A magnet ring has to spin with a robot joint's motor shaft, close to a fixed read head. Design the piece that carries it. Positions count from the shaft's rear end, positive toward the motor.

- Shaft: 30 mm, hollow with a 26 mm bore, with a flat 0.8 mm deep from 0 to 15.5.
- Magnet ring: 32 mm bore, 42 mm outside, 1.2 mm thick, bonded on; its rear face stands at −1.9.
- Read head: face at −2.4. The 0.5 mm gap is set at assembly, with the head already in place, because the stacked lengths vary. It must then stay put.
- Brake: begins at 3.5, with a 39.5 mm bore; the brake's own hub on the shaft ends at 9.5. Tools reach in only from the side, behind the brake.
- 3,030 rpm, negligible torque.
- 400 a year.

Since the gap is set last, the hub must slide and then lock. It is a plain sleeve turned from 6061-T6, bored 30 mm and 10.3 mm long. It stops 1 mm short of the brake's hub. Of that, 0.85 mm is room for adjustment; the key for the set screw sets the limit.

The ring sits on a 1.1 mm spigot against a turned shoulder, so it runs true to the bore.

One M3 set screw locks the hub on the shaft's flat, where its mark does no harm to the round seat. I put it 1.75 mm from the shaft's end: its hole then stops at 3.25 mm, just behind the brake, where a key can reach it. Start the screw before the hub goes on: 0.25 mm of adjustment toward the motor brings the hole to the brake's edge, though the 1.5 mm key still passes up to 0.85 mm.

The hollow shaft has only 1.2 mm of wall under the flat, so the screw is tightened lightly, to 0.2 N m, and secured with thread lock. It then presses with about 330 N, which is plenty for a hub and ring of under 20 g.

The outside is 38 mm, which clears the brake's bore by 0.75 mm all round. That leaves a 4 mm wall. A 4 mm screw on the flat ends 0.8 mm below the surface, and holds in 3.2 mm of the wall, or about six turns of thread.

The model, in build123d:

```python
"""Encoder hub 32. It carries the motor's magnet ring. With the read head in place, it is slid against a feeler gauge in the read gap and locked on the shaft's flat.
z points toward the motor, and the shaft's rear end lies at z = -54."""

import math
from dataclasses import dataclass
from build123d import *

SEAM_GAP = 1
LEAD_IN = 0.5
EDGE_BREAK = 0.3
PILOT_PLAY = 0.02
SET_SCREW_L = 4
STOP_ANGLE = 270
WALL_CUT_W = 14
FLANGE_T = 8
SPIGOT_L = 4
BEARING_W = 7
THIN_BEARING_W = 4
END_TURNS = 5
PLATE_HUB = 6.5
PLATE_SPIGOT = 3
CAM_W = 8
CAM_HUB_L = 4.5
CLIP_SINK = 0.3
CLIP_PLAY = 0.1
GEAR_COVER_SEAT = 2.7
TEETH_GAP = 0.8
SEAL_SHOULDER = 0.8
BRAKE_L = 12
BRAKE_HUB_L = 6
TAIL_FLAT = 0.8
SHAFT_TAIL = 3.5
HUB_SETTING = 1
MAGNET_RING_W = 1.2
RING_BOSS = 0.5
READ_GAP = 0.5
CARRIER_T = 2.6
CARRIER_LIP = 0.8
SHIM_T = 0.3
HUB_SHIM_T = 0.15
SENSOR_SPIGOT = 1.3
HUB_PILOT = 4
BOARD_PILLAR = 7
BOARD_D = 82
BOARD_T = 1.6
GEAR_ANGLES = (0, 90, 180, 270)  # hold the reducer on the housing
CASE_DOWEL_ANGLE = 15


@dataclass(frozen=True)
class Module:
    """One size of joint drive; sizes are diameters unless they end in _l, _t, _w, _r or _z."""

    size: int  # of the strain wave gear
    gear: float
    gear_l: float
    ring_l: float  # flexspline flange and outer bearing ring together
    gear_circle: float
    gear_pilot: float
    output: float
    output_circle: float
    flexspline: float
    screw: int
    flange: float
    flange_t: float  # under the screws that hold it in its link
    link_circle: float
    link_screw: int
    spigot: float
    stator: float
    stator_l: float
    rotor: float
    shaft: float
    shaft_bore: float
    circlip: tuple  # DIN 471: its groove's diameter, its thickness, and its width at the back and at the lugs
    nose_seal: tuple  # outside and width
    bearing: float
    bearing_grip: float  # of the inner rings on the hollow shaft; the front one holds the wave generator's rearward thrust
    seal: float
    tube: float
    bore: float
    tube_bearing: float
    brake: float
    rim_t: float
    windows: tuple  # the ring in which the sensor's ribs and webs lie
    rib_w: float
    web_t: float
    hub: float
    hub_circle: float
    hub_screw: int
    dowel: int
    cable_way: float  # through the link that the hub carries
    pad_w: float
    foot_t: float  # of the stop block
    stop_step: float  # the block's top stands back so far from the ear's cast flank
    screw_lengths: tuple  # reducer to housing, module to link, sensor to reducer, stop block's feet
    rated: float  # N m at the joint
    peak: float

    body = property(lambda m: m.stator + 13)
    plate = property(lambda m: max(m.body, BOARD_D))
    plate_circle = property(lambda m: m.stator + 6.5)
    brake_circle = property(lambda m: m.brake - 7)
    gear_angles = property(lambda m: GEAR_ANGLES if m.gear_circle == m.link_circle else (*ISO_ANGLES, *GEAR_ANGLES))
    gear_tap = property(lambda m: FLANGE_T if m.gear_circle > m.spigot else FLANGE_T + SPIGOT_L / 2)
    o_ring = property(lambda m: m.gear_pilot + 2)
    grease_room = property(lambda m: (m.bearing + 8, m.gear_pilot - 8))
    shaft_bearing = property(lambda m: (m.shaft, m.bearing, BEARING_W))
    thin_bearing = property(lambda m: (m.tube, m.tube_bearing, THIN_BEARING_W))
    tube_body = property(lambda m: m.bore + 3)
    nose = property(lambda m: m.shaft_bore + 2)
    cam_seat = property(lambda m: m.shaft - 1)
    rotor_seat = property(lambda m: m.shaft + 3)
    iron_l = property(lambda m: m.stator_l - 2 * END_TURNS)
    winding_room = property(lambda m: (m.bearing + 4, m.stator - 3))
    encoder_hub = property(lambda m: m.shaft + 2 * SET_SCREW_L)
    motor_ring = property(lambda m: (m.shaft + 2, m.shaft + 12))
    output_ring = property(lambda m: m.tube + 13)
    lead_r = property(lambda m: m.stator / 2 - 5.5)
    sensor_pilot = property(lambda m: m.output_circle - m.screw - 4)
    stop_r = property(lambda m: (m.output + m.pad_w) / 2 + 2.5)
    clear_d = property(lambda m: m.output + 4)
    path_r = property(lambda m: m.stop_r + (m.pad_w - WALL_CUT_W) / 2 - m.stop_step + 1)
    case_dowel = property(lambda m: polar(m.link_circle / 2, CASE_DOWEL_ANGLE))
    foot_angles = property(lambda m: tuple(STOP_ANGLE + side * (30 if m.gear_circle == m.link_circle else 45) for side in (-1, 1)))
    gear_z = property(lambda m: FLANGE_T + m.gear_l)
    ring_z = property(lambda m: FLANGE_T + m.ring_l)
    cover_z = property(lambda m: m.gear_z - GEAR_COVER_SEAT)
    nose_z = property(lambda m: m.cover_z + SEAL_SHOULDER + m.nose_seal[1])
    teeth_z = property(lambda m: m.cover_z - TEETH_GAP)
    groove_z = property(lambda m: m.teeth_z - CLIP_SINK)
    clip_z = property(lambda m: m.groove_z - m.circlip[1] - CLIP_PLAY)
    cam_z = property(lambda m: m.teeth_z - CAM_W)
    cam_hub_z = property(lambda m: m.cam_z - CAM_HUB_L)
    sensor_z = property(lambda m: m.gear_z + SHIM_T)
    rim_z = property(lambda m: m.sensor_z + m.rim_t)
    rib_z = property(lambda m: m.rim_z + m.screw - 1.5)
    web_z = property(lambda m: (m.rib_z + m.sensor_z - SENSOR_SPIGOT + m.web_t) / 2)
    wall_z = property(lambda m: m.rim_z + m.screw + 1)
    hub_z = property(lambda m: m.wall_z + HUB_PILOT)
    face_z = property(lambda m: m.hub_z - HUB_SHIM_T)
    pad_l = property(lambda m: m.wall_z - m.ring_z - m.foot_t - m.screw - 2.5)
    pad_z = property(lambda m: m.wall_z - SEAM_GAP - m.pad_l / 2)
    rear_z = property(lambda m: -SPIGOT_L - 2 - m.stator_l)
    rear_bearing_z = property(lambda m: m.rear_z + PLATE_SPIGOT - BEARING_W)
    brake_z = property(lambda m: m.rear_z - PLATE_HUB)
    brake_end_z = property(lambda m: m.brake_z - BRAKE_L)
    tail_z = property(lambda m: m.brake_end_z - SHAFT_TAIL)
    motor_ring_z = property(lambda m: m.tail_z - 0.7 - MAGNET_RING_W)
    reader_z = property(lambda m: m.motor_ring_z - READ_GAP - BOARD_T)
    output_ring_z = property(lambda m: m.reader_z - READ_GAP)
    tube_bearing_z = property(lambda m: m.output_ring_z - MAGNET_RING_W - RING_BOSS - THIN_BEARING_W)
    end_z = property(lambda m: m.tube_bearing_z - CARRIER_LIP)
    board_z = property(lambda m: m.reader_z - CARRIER_T - BOARD_PILLAR)


LARGE = Module(size=32, gear=142, gear_l=27.7, ring_l=18, gear_circle=132, gear_pilot=112, output=109, output_circle=99, flexspline=82, screw=5,
               flange=142, flange_t=8, link_circle=132, link_screw=5, spigot=120, stator=94, stator_l=26, rotor=60,
               shaft=30, shaft_bore=26, circlip=(27.6, 1.5, 3.4, 4.8), nose_seal=(35, 4), bearing=42, bearing_grip=0.015, seal=37,
               tube=25, bore=20, tube_bearing=32, brake=64, rim_t=7, windows=(63, 85), rib_w=1.5, web_t=1, hub=62, hub_circle=50, hub_screw=6,
               dowel=4, cable_way=25, pad_w=14, foot_t=5, stop_step=2, screw_lengths=(25, 35, 16, 40), rated=130, peak=230)
ISO_ANGLES = (45, 135, 225, 315)
CENTRE = [(0, 0)]


def polar(radius, angle):
    return radius * math.cos(math.radians(angle)), radius * math.sin(math.radians(angle))


def radial(radius, angle, z):
    """The plane that touches a cylinder about z; its normal points outward."""
    return Plane((*polar(radius, angle), z), x_dir=(0, 0, 1), z_dir=(*polar(1, angle), 0))


def holes(plane, points, diameter, depth):
    """Drills the piece in hand from the plane, against its normal; a negative depth drills along it."""
    with Locations(plane.offset(-depth / 2)), Locations(*points):
        Cylinder(diameter / 2, abs(depth), rotation=(0, 0, 17), mode=Mode.SUBTRACT)


def corners(profile):
    """Radius and z of a turned outline that is given as (diameter, z) or (diameter, z, chamfer)."""
    points, out = [Vector(p[0] / 2, p[1]) for p in profile], []
    for k, p in enumerate(points):
        near = (points[k - 1], points[(k + 1) % len(points)])
        out += [p + (q - p).normalized() * profile[k][2] for q in near] if len(profile[k]) > 2 else [p]
    return [(p.X, p.Y) for p in out]


def section(profile):
    with BuildSketch(Plane.XZ, mode=Mode.PRIVATE) as half:
        Polygon(*corners(profile), align=None)
    return half.sketch


def hub_set_screw(m):
    return radial(m.shaft / 2 - TAIL_FLAT, 0, m.tail_z + SHAFT_TAIL / 2)


def encoder_hub_profile(m):
    front, seat, back, spigot = m.brake_z - BRAKE_HUB_L - HUB_SETTING, m.motor_ring_z + MAGNET_RING_W, m.motor_ring_z + 0.1, m.motor_ring[0] - PILOT_PLAY
    return [(m.shaft, front, EDGE_BREAK), (m.encoder_hub, front, LEAD_IN), (m.encoder_hub, seat), (spigot, seat), (spigot, back), (m.shaft, back)]


m = LARGE

with BuildPart() as hub:
    revolve(section(encoder_hub_profile(m)), Axis.Z)
    holes(hub_set_screw(m), CENTRE, 3, -SET_SCREW_L - 1)

result = hub.part
```
